Tubular struts form a hoop behind the seat of a light aircraft, and each strut's foot is bolted to a lug on the welded 6061 frame. Taking the bolt's axis as datum, the frame's flat face, 30 mm wide, lies 28 mm below; the strut ends in a flat tongue 10 mm thick and 24 mm wide that lies against one side of the lug on an M8 bolt, leaves at anything from 42 degrees to nearly upright, and grows thicker from 30 mm out. If the craft lies overturned on one corner of the hoop, one strut pushes with 2.2 kN. Twenty-five lugs are needed a year.

The tongue sits on one side only, so the push acts 7.5 mm from the middle of a 5 mm plate and bends it with 16.5 N m, if the strut gives no help. That sets the outline. At the weld the lug is 56 mm wide and sees about 80 MPa with the direct load, against roughly 110 for welded 6061. Just under the hole it is still 36 mm wide and sees about 125 MPa. That is only 24 mm from the weld, and so small a plate gets hot right through, so the 110 counts here too: the surface may yield and the lug keep a slight bend. It folds only at about 25 N m (110 MPa x 36 x 5² / 4), so it still carries the push.

Above the bolt the plate narrows to a rounded top 14 mm up, so it stays well inside the 30 mm where the strut thickens, at every angle. The hole is 8.4 mm, which gives the struts a little room to line up. It is a flat laser-cut piece with no bends, tumbled and then welded along its foot.

The model, in CadQuery:

```python
"""Hoop lug."""

import cadquery as cq

LUG_T = 5
LUG_R = 15
PIN_HOLE = 8.2
RAIL_H = 90
RAIL_LOW = 350
HOOP_FRONT = (-30, 468)
RAIL_TOP = RAIL_LOW + RAIL_H
LUG_H = HOOP_FRONT[1] - RAIL_TOP


def hoop_lug():
    """Its origin is the pin."""
    return (
        cq.Workplane("XY")
        .polyline([(-LUG_H, -LUG_H), (LUG_H, -LUG_H), (10, LUG_R - 1), (-10, LUG_R - 1)])
        .close()
        .extrude(LUG_T)
        .edges("|Z and <Y")
        .fillet(1)
        .edges("|Z and >Y")
        .fillet(10)
        .faces(">Z")
        .workplane(origin=(0, 0, 0))
        .hole(PIN_HOLE + 0.2)
    )


result = hoop_lug()
```
